Extends the short lever of a precision weighing cell, forward to its coil and backward to a calibration weight.

Datum: the lever's pivot axis.

- Lever: two side lands 48 mm apart. Pins of 3 mm at 12.5 and 36.5 mm ahead, an M4 bolt at 24.5 mm, all 1 mm below the pivot.
- Coil former: 97.5 mm ahead, top face 5 mm above the pivot, with a 4.97 mm pilot. It pulls with up to 1.39 N.
- Magnet pot round the coil: 46 mm across. A slot crosses it, 22 mm wide, from 4.6 to 6.9 mm above the pivot. Its floor and lid stop the lever 0.4 mm either way. An opening in the lid, 10 mm wide and from 83.5 to 88.5 mm ahead, leads up to the null sensor.
- Null sensor: beam 85.25 mm ahead and 14.5 mm up, in a 3.5 mm gap. The part must shade it except for a slit.
- Weight: 180 g, on 10 mm journals 38.5 mm behind, level with the pivot. Ceramic seats on the part's outer faces carry it.
- Must be light and non-magnetic.
- 4,000 yearly.

The coil, the light slit and the weight must all keep their places on the lever, so one piece carries them. I bend it from 1.5 mm aluminium 5052: light, non-magnetic and soft enough for its three bends.

Two upright arms lie on the lever's lands and pass the magnet pot with 1 mm to spare on each side. Between lever and weight they are 16 mm deep, and half the weight, 0.9 N at 51 mm from the nearest pin, bends an arm by about 0.001 mm.

A bridge 20 mm long joins them through the pot's slot. At 1.5 mm thick it has 0.4 mm of play above and below, which is the lever's travel. Its 5 mm hole centres the coil.

From the bridge a vane 8 mm wide rises into the sensor, with a slit of 4.5 × 1.5 mm. At the rear each arm has a vee notch that stays 1 mm clear of the journal, so the weight touches only ceramic.

CAD program (OpenSCAD, mm):

```openscad
// Lever fork. It lengthens the block's lever both ways: forward to coil and slit vane, backward to the weight's seats. Two pins a side place it.
// The origin lies midway between the arms, 10.5 mm behind the lever's pivot axis and 46 mm below it; -y points ahead, z up.

$fn = 96;
eps = 0.01;

PIN_D = 3;
LAND_W = 48;
PIVOT_Z = 46;
FORK_T = 1.5;
FORK_PINS = [-23, -47];
FORK_SCREW = -35;
FORK_Z = 45;
BRIDGE_L = 20;
BRIDGE_Z = 51;
ARM_Z = 33;
ARM_TOP = 49;
VANE_W = 8;
VANE_TOP = 63;
BEAM_Z = 60.5;
COIL_Y = -108;
FORMER_PILOT = 5;
VANE_Y = BRIDGE_L / 2 + 1.5 * FORK_T;
WEIGHT_Y = 28;
JOURNAL_D = 10;

VEE = JOURNAL_D / sqrt(2);  // from the weight's axis down to the root of a square vee
FORK_OUT = LAND_W / 2 + FORK_T;
SLIT = [4.5, 1.5];

// Sheet of thickness t along the inside of an outline. Its bends have the inside radius t.
module bent(t) {
    difference() {
        offset(r = 2 * t) offset(delta = -2 * t) children();
        offset(r = t) offset(delta = -2 * t) children();
    }
}

// Rounds outer and inner corners alike.
module rounded(r) {
    offset(r = -r) offset(delta = r)
        offset(r = r) offset(delta = -r) children();
}

// Side view (y, z) of an arm below its bend, with a notch that clears the built-in weight.
module fork_arm() {
    front = COIL_Y - BRIDGE_L / 2;
    rear = COIL_Y + BRIDGE_L / 2;
    root = PIVOT_Z - VEE - 1.5;
    difference() {
        intersection() {
            rounded(1.5)
                polygon([
                    [front, ARM_Z + 8], [FORK_PINS[1], ARM_Z],
                    [WEIGHT_Y + 10, ARM_Z], [WEIGHT_Y + 10, root + 10],
                    [WEIGHT_Y, root], [WEIGHT_Y - 20, root + 20],
                    [front, root + 20]
                ]);
            // the top edge stays sharp, with a step up to the bridge
            union() {
                translate([front, ARM_Z - 1])
                    square([WEIGHT_Y + 11 - front, ARM_TOP - ARM_Z + 1]);
                translate([front, ARM_Z - 1])
                    square([rear - front, BRIDGE_Z - FORK_T - ARM_Z + 1]);
            }
        }
        translate([FORK_SCREW, FORK_Z]) circle(2.25);
    }
}

module bridge() {
    rotate([90, 0, 0])
        linear_extrude(BRIDGE_L, center = true)
            intersection() {
                bent(FORK_T)
                    translate([-FORK_OUT, 0])
                        square([2 * FORK_OUT, BRIDGE_Z + FORK_T]);
                translate([-FORK_OUT - 1, ARM_TOP])
                    square([2 * FORK_OUT + 2, BRIDGE_Z]);
            }
}

module vane() {
    out = VANE_Y + FORK_T / 2;
    rotate([90, 0, 90])
        linear_extrude(VANE_W, center = true)
            intersection() {
                bent(FORK_T)
                    translate([-out, BRIDGE_Z])
                        square([2 * out, VANE_TOP - BRIDGE_Z + 10]);
                translate([0, BRIDGE_Z - 1])
                    square([out + 1, VANE_TOP - BRIDGE_Z + 1]);
            }
}

difference() {
    union() {
        translate([0, COIL_Y, 0]) {
            bridge();
            vane();
        }
        for (x = [LAND_W / 2, -FORK_OUT])
            translate([x, 0, 0])
                rotate([90, 0, 90])
                    linear_extrude(FORK_T) fork_arm();
    }
    for (y = FORK_PINS)
        translate([0, y, FORK_Z])
            rotate([0, 90, 0])
                cylinder(d = PIN_D, h = 2 * FORK_OUT + 2, center = true);
    translate([0, COIL_Y, BRIDGE_Z - 1])
        cylinder(d = FORMER_PILOT, h = FORK_T + 2);
    translate([0, COIL_Y + VANE_Y, BEAM_Z])
        cube([SLIT[0], FORK_T + 2 * eps, SLIT[1]], center = true);
}
```
